This bar joins shoulder and elbow in the right arm of a hand-posed toy figure; 200 a year. Take the datum on the lift axis, which runs along y (back), halfway through the knuckle, which is 6.4 mm thick along it; x is outward, z up.

The knuckle in front ends at y = 3.2 and its corners sweep 6.9 mm about the lift axis. The lift pin is 3.96 mm thick, with an O-ring (2.5 × 1 mm) in a 2.5 mm groove and a 5.6 mm head whose underside is at y = 9.65. The elbow axis runs along x at y = 3, z = −23.2. Its pin points inward from x = 3.4: 3.96 mm thick, 6.3 mm long, the same ring, and a 2.2 mm retaining groove 3.95 to 5.1 mm along. The folded hand sweeps 27.9 mm about the elbow. The forearm's stop lands at z = −28.8, y = 8.6 to 10.2, when straight, and at y = −2.6 when folded. The hand, 29 mm below the elbow, may be pushed with 10 N.

Both pins turn in this bar, so both bores are reamed to 4 mm, which squeezes the 1 mm rings by a quarter. The bar itself is sintered PA12, 6.2 mm wide.

At the top it lies behind the knuckle, from y = 3.5 to 9.5. Below that it steps forward at z = −7.1, just past the knuckle's corners. Its top corners stay 27.6 mm from the elbow, 0.3 mm inside the hand's sweep.

The elbow is rounded to 5.6 mm at the front. At the back a heel stands out to y = 10.2. Without it, the forearm's stop would meet 0.9 mm of the bar instead of its full 1.6 mm, before the edges are rounded. A 10 N push then lands there with 10 × 29 / 6.4 = 45 N, under 10 MPa.

The elbow bore runs through to the inner side, which is out of sight. A 1 mm hole from the back takes the retaining pin.

The part in CadQuery (millimetres):

```python
"""Right upper arm. Drawn as the left one, with x outward, and mirrored at the end: in the result outward is -x."""

from math import radians, sqrt, tan
import cadquery as cq

GAP = 0.3  # between the faces of two links
EDGE_R = 0.3  # softened edges
SMALL_D = 4  # reamed bores in neck and arms
JOURNAL_L = 6.3
CROSS_D = 1
CROSS_PAST = 3  # from the journal's axis to the cross pin's far end
CROSS_IN, CROSS_PLAY = 0.25, 0.15  # their axis lies so far inside the bore; along their groove and over its floor
TIP_LAND = 1.2  # of the journal beyond that groove
THROUGH = 1.2  # of the bore beyond the journal, where it comes out on a hidden face
MOUTH = 0.4
DRILL_POINT = 118
KNUCKLE = 6.4
ARM_W = 6.2
ELBOW_Y, ELBOW_Z, ELBOW_R = 3, -23.2, 5.6
ARM_BACK_Y, ARM_TOP_Z = 9.5, 4.4
ARM_FRONT = [(-2.6, -17.5), (-1.6, -16.9), (1, -7.1)]  # from the elbow up to the step, which passes the knuckle's corners
PLATE_BACK = 7.2
PALM_R = 27.9  # about the elbow: the hand folds over the shoulder
ELBOW_HEEL_Y = ELBOW_Y + PLATE_BACK  # of the upper arm: it covers the whole end of the forearm's stop when the arm is straight
PLATE_X0 = ARM_W / 2 + GAP
ARM_FRONT_Y = KNUCKLE / 2 + GAP
LIFT_L = ARM_BACK_Y - KNUCKLE / 2 + CROSS_PLAY  # from the knuckle to the lift pin's head

# The root of the elbow's journal: z along it, x toward the hidden face where its cross pin goes in.
ELBOW_SEAT = cq.Plane(origin=(PLATE_X0, ELBOW_Y, ELBOW_Z), xDir=(0, 1, 0), normal=(-1, 0, 0)).location
# The middle of the cross pin's groove along a journal.
CROSS_Z = JOURNAL_L - TIP_LAND - (CROSS_D + CROSS_PLAY) / 2
# The far end of the cross pin; z points to the mouth of its hole.
ELBOW_CROSS = ELBOW_SEAT * cq.Location((-CROSS_PAST, -(SMALL_D / 2 - CROSS_IN), CROSS_Z), (0, 1, 0), 90)


def drilled_hole(d, depth):
    """A hole that stands on the plane z = 0, with the drill's point below it."""
    return (
        cq.Workplane("XZ")
        .polyline([(0, -d / 2 / tan(radians(DRILL_POINT / 2))), (d / 2, 0), (d / 2, depth), (0, depth)])
        .close()
        .revolve(360, (0, 0), (0, 1))
        .val()
    )


def chamfered_bore(d, depth, mouth):
    """A flat-bottomed hole from z = 0 upward, chamfered at its mouth."""
    return (
        cq.Workplane("XZ")
        .polyline([(0, 0), (d / 2 + mouth, 0), (d / 2, mouth), (d / 2, depth), (0, depth)])
        .close()
        .revolve(360, (0, 0), (0, 1))
        .val()
    )


def make_left_upper_arm():
    crown_z = ELBOW_Z + sqrt((PALM_R - GAP) ** 2 - (ARM_BACK_Y - ELBOW_Y) ** 2)
    top_front = (ARM_FRONT_Y, ARM_TOP_Z)
    crown = (ARM_BACK_Y, crown_z)
    heel = (ELBOW_HEEL_Y, ELBOW_Z - ELBOW_R)
    arm = (
        cq.Workplane("YZ")
        .moveTo(ELBOW_Y, ELBOW_Z - ELBOW_R)
        .threePointArc(
            (ELBOW_Y - ELBOW_R / sqrt(2), ELBOW_Z - ELBOW_R / sqrt(2)),
            (ELBOW_Y - ELBOW_R, ELBOW_Z),
        )
        .polyline(
            [*ARM_FRONT, (ARM_FRONT_Y, ARM_FRONT[-1][1]), top_front, crown, (ARM_BACK_Y, ELBOW_Z), heel],
            includeCurrent=True,
        )
        .close()
        .extrude(ARM_W / 2, both=True)
    )

    # The edges that a finger can feel: convex and not tangent.
    corners = [cq.Vector(0, y, z) for y, z in (ARM_FRONT[0], ARM_FRONT[-1], top_front, crown, heel)]
    arm = (
        arm.edges()
        .filter(lambda e: abs(e.Center().x) > 1 or any((e.Center() - c).Length < 0.01 for c in corners))
        .fillet(EDGE_R)
    )

    # the lift pin goes in from the back
    lift = cq.Plane(origin=(0, ARM_BACK_Y, 0), xDir=(1, 0, 0), normal=(0, -1, 0)).location
    arm = arm.cut(cq.Workplane(obj=chamfered_bore(SMALL_D, LIFT_L, MOUTH).moved(lift)))

    # the bore for the elbow's journal, and the hole for its cross pin
    bore = chamfered_bore(SMALL_D, JOURNAL_L + THROUGH - GAP, MOUTH)
    arm = arm.cut(cq.Workplane(obj=bore.moved(ELBOW_SEAT * cq.Location((0, 0, GAP)))))
    cross = drilled_hole(CROSS_D, CROSS_PAST + ARM_BACK_Y - ELBOW_Y + GAP)
    return arm.cut(cq.Workplane(obj=cross.moved(ELBOW_CROSS)))


result = make_left_upper_arm().mirror("YZ")
```
